Design the small shaft that takes a toothed belt's drive into the strain wave gear of a robot's wrist. All positions run outwards from the inner face of the inner bearing.

- 0 to 5 mm: ball bearing 8×16×5.
- 6 to 19 mm: wave generator, 10 mm bore, pressed on, with a 3 × 3 × 8 key centred at 12 mm.
- 27 to 34 mm: ball bearing 15×28×7.
- 34 to 42.2 mm: belt pulley, 10 mm bore, with a 3 × 3 × 6 key centred at 38 mm; a large M4 washer and an M4×8 screw hold it.

Both bearings are pressed into their housings first, and the shaft slides into them. The pulley must come off with the shaft in place. Torque is 0.32 N m, about 1 N m at peak, at up to about 5,500 rpm. The generator's room is greased, and the outer bearing's seals close it; pulley and belt run dry under a cover. 2,000 a year.

At peak the torque hardly loads the steel. Counting only the 8.2 mm left beside a key seat, the shear is 16 × 1,000 / (π × 8.2³) = 9 MPa, or 10 with the M4 thread in its end. The bores of bearings, generator and pulley set the diameters, then, and what matters is that the seats run true at 5,500 rpm. So it is 42CrMo4 bar, turned, with the seats ground.

The steps rise from both ends, 8 and 10 mm on one side, 10 and 15 on the other, to a collar of 18 mm between generator and outer bearing. The generator goes on from the inner end, and the shaft slides into its bearings; all three stop at shoulders.

Two lengths are deliberately short. The 15 mm seat ends 0.2 mm inside the bearing's face, so the pulley presses on the ring. The shaft ends 0.2 mm inside the pulley, so the washer presses on the pulley. One M4 screw thus clamps both. The outer key seat runs out at the end.

The inner key seat's cut starts 5.1 mm from the axis, and its floor lies at 3.2 mm. The generator's seat has a radius of 5.015 mm, so a cut from the nominal 5 mm would leave a skin 0.015 mm thick and 0.8 mm wide across the mouth.

The model, in CadQuery:

```python
"""Bend input shaft. It lies along z, which runs outwards; the inner face of the inner bearing is at z = 33."""

import math
import cadquery as cq

PLAY = 0.02  # comes off the pulley's seat; the bearings' seats, which slide too, are drawn at nominal size
GRIP = 0.02  # the usual interference of a pressed hub; the wave generator takes half as much again, and the ball bearings none, as the shaft slides into them
PITCH = {3: 0.5, 4: 0.7, 5: 0.8, 6: 1.0, 8: 1.25, 10: 1.5, 16: 2.0}
KEY, KEY_SEAT = 3, 1.8  # DIN 6885 3 x 3: width, depth in the shaft


def tap(size, depth, z):
    """A blind tapped hole, sunk along -z from z, with its drilled core below the thread."""
    r = (size - PITCH[size]) / 2
    drilled = depth + 2.5 * PITCH[size]
    point = r * math.tan(math.radians(20))
    return (
        cq.Workplane("XZ", origin=(0, 0, z))
        .polyline([(0, 0), (size / 2, 0), (size / 2, -depth), (r, -depth), (r, -drilled), (0, -drilled - point)])
        .close()
        .revolve(360, (0, 0), (0, 1))
    )


def key_seat(diameter, start, end, width=KEY, depth=KEY_SEAT, above=0.0):
    """A shaft's key seat on +x, between the centres of its round ends."""
    return (
        cq.Workplane("YZ", origin=(diameter / 2 - depth, 0, (start + end) / 2))
        .slot2D(end - start + width, width, 90)
        .extrude(depth + above)
    )


chamfer = 0.3
generator_seat = (10 + 1.5 * GRIP) / 2
pulley_seat = (10 - PLAY) / 2

shaft = (
    cq.Workplane("XZ")
    .polyline([
        (0, 33),
        (4 - chamfer, 33), (4, 33 + chamfer), (4, 38),
        (generator_seat - chamfer, 38), (generator_seat, 38 + chamfer), (generator_seat, 52),
        (9 - chamfer, 52), (9, 52 + chamfer), (9, 60 - chamfer), (9 - chamfer, 60),
        (7.5, 60), (7.5, 66.8 - chamfer), (7.5 - chamfer, 66.8),
        (pulley_seat, 66.8), (pulley_seat, 75 - chamfer), (pulley_seat - chamfer, 75),
        (0, 75),
    ])
    .close()
    .revolve(360, (0, 0), (0, 1))
)

# The shaft end screw is an M4 x 8 with a grip of 1.2
shaft = shaft.cut(tap(4, 8 - 1.2 + 2 * PITCH[4], 75))

# The wave generator's seat stands 0.015 over the nominal radius, so its key seat is cut from 0.1 above that
shaft = shaft.cut(key_seat(10, 42.5, 47.5, above=0.1))
shaft = shaft.cut(key_seat(10, 69.5, 76))

result = shaft
```
